A cable chain trails behind a turning hub and needs something to lie in. Measure along the arm from the column's axis, forward positive. The chain is 88 mm wide and 75 mm high and weighs 36 N/m when filled. Its fixed end is at 120 mm, held by M4 screws from below, 15 and 42 mm behind that end and 40 mm to each side. Its bend rolls back as far as −1,758 mm and then sets down 71 N there. Two steel hangers carry it from below, at 50 and −390 mm. Each is 9.5 mm thick, with a tab 16 mm wide and 2 mm high in the middle and M5 threads 28 mm to each side. They are welded on, so their distance varies by a millimetre or two. The tail may sweep at most 2.1 m from the axis, and rain must run out. 20 a year.

Over a metre of this hangs free behind the rear hanger, so it has to be a beam as well as a tray. A channel folded from 2.28 mm 5052 is both. It is 93 mm wide inside, 2.5 mm more than the chain on each side, and 50 mm high.

At the rear hanger the bend gives 71 × 1.37 = 97 N m, and the lying chain and the trough's own weight bring that to about 142. With a section modulus of 2,870 mm³ through the hanger's slots the walls see 49 MPa, against a yield of about 190. The moment fades toward the tail, so the walls taper to 25 mm there.

It is 1,970 mm long and ends one chain link beyond the bend. The tail stays open, and water drains there. The front hanger's tab fits a close slot and places the trough; the rear slots are 4 mm longer to take up the welding's scatter. Edges that hands meet are broken after folding. The four M4 holes for the chain's fixed end are drilled then too: they come within 1.75 mm of the folds, which would pull them out of round.

The model, in CadQuery:

```python
"""Chain trough. It carries the loop as this rolls back, and drains at its tail. X runs across the arm, with the chain's middle at -410, Y is up, and Z runs forward along the arm from the tail, which lies 1850 behind the column's axis."""

import cadquery as cq
from math import pi

CLEAR = {3: 3.4, 4: 4.5, 5: 5.5, 6: 6.6, 8: 9, 10: 11, 12: 13.5, 16: 18}
HEAD_IN = 575
SETTING = 2
FLOOR_T = 4.76
FLOOR_Z = -138
FLOOR_TOP = FLOOR_Z + FLOOR_T
CHAIN_Y = -410
CHAIN_W = 88
CHAIN_R = 305
CHAIN_PITCH = 90
CHAIN_LINKS, CHAIN_FIXED, CHAIN_END = 55, 120, -220
CHAIN_DROP = 21
CHAIN_FLOOR = FLOOR_TOP - CHAIN_DROP
CHAIN_SCREWS = [(x, y) for x in (15, 42) for y in (-40, 40)]
TROUGH_T, TROUGH_BEND, TROUGH_W, TROUGH_H, TROUGH_TIP = 2.28, 2.5, CHAIN_W + 5, 50, 25  # its width inside, and its walls at the hub and at the tail
TROUGH_Z, TROUGH_CORNER = CHAIN_FLOOR - TROUGH_T, 4
HANGERS = (50, -390)
HANGER_T = 9.53
HANGER_TAB = (16, 2)
HANGER_SCREWS = (-28, 28)
TAB_PLAY = 0.4  # of a hanger's tab in the trough


def chain_bend(head):
    """The x at which the chain rises from its trough."""
    return (CHAIN_FIXED + head + CHAIN_END + pi * CHAIN_R - CHAIN_LINKS * CHAIN_PITCH) / 2


TROUGH_REAR = round(chain_bend(HEAD_IN) - CHAIN_PITCH, -1)  # a link beyond the bend at its rearmost, when the print head that draws the chain is right in
TROUGH_L, TROUGH_TAPER = CHAIN_FIXED - TROUGH_REAR, HANGERS[1] - TROUGH_REAR

top, tip = TROUGH_Z + TROUGH_H, TROUGH_Z + TROUGH_TIP
inside = (
    cq.Workplane("XY", origin=(CHAIN_Y, CHAIN_FLOOR, 0))
    .box(TROUGH_W, TROUGH_H, TROUGH_L, centered=(True, False, False))
    .edges("|Z and <Y")
    .fillet(TROUGH_BEND)
)
trough = (
    cq.Workplane("XY", origin=(CHAIN_Y, TROUGH_Z, 0))
    .box(TROUGH_W + 2 * TROUGH_T, TROUGH_H, TROUGH_L, centered=(True, False, False))
    .edges("|Z and <Y")
    .fillet(TROUGH_BEND + TROUGH_T)
    .cut(inside)
)

side = cq.Workplane("ZY", origin=(CHAIN_Y, 0, 0))
for outline in (
    [(0, top), (0, tip - TROUGH_CORNER), (TROUGH_CORNER, tip), (TROUGH_TAPER, top)],
    [(TROUGH_L - TROUGH_CORNER, top), (TROUGH_L, top - TROUGH_CORNER), (TROUGH_L, top)],
):
    trough = trough.cut(side.polyline(outline).close().extrude(TROUGH_W, both=True))

# The front hanger places it; the rear one's slots take up the scatter of their distance.
for x, slack in zip(HANGERS, (0, 2 * SETTING)):
    in_floor = (CHAIN_Y, TROUGH_Z, x - TROUGH_REAR)
    tab = (
        cq.Workplane("XZ", origin=in_floor)
        .rect(HANGER_TAB[0] + TAB_PLAY, HANGER_T + TAB_PLAY + slack)
        .extrude(2 * TROUGH_T, both=True)
        .edges("|Y")
        .fillet(0.2)
    )
    screws = cq.Workplane("XZ", origin=in_floor).pushPoints([(y, 0) for y in HANGER_SCREWS])
    if slack:
        screws = screws.slot2D(slack + CLEAR[5], CLEAR[5], 90)
    else:
        screws = screws.circle(CLEAR[5] / 2)
    trough = trough.cut(tab).cut(screws.extrude(2 * TROUGH_T, both=True))

chain_screws = (
    cq.Workplane("XZ", origin=(CHAIN_Y, TROUGH_Z, -TROUGH_REAR))
    .pushPoints([(y, CHAIN_FIXED - x) for x, y in CHAIN_SCREWS])
    .circle(CLEAR[4] / 2)
    .extrude(2 * TROUGH_T, both=True)
)
trough = trough.cut(chain_screws)

result = trough
```
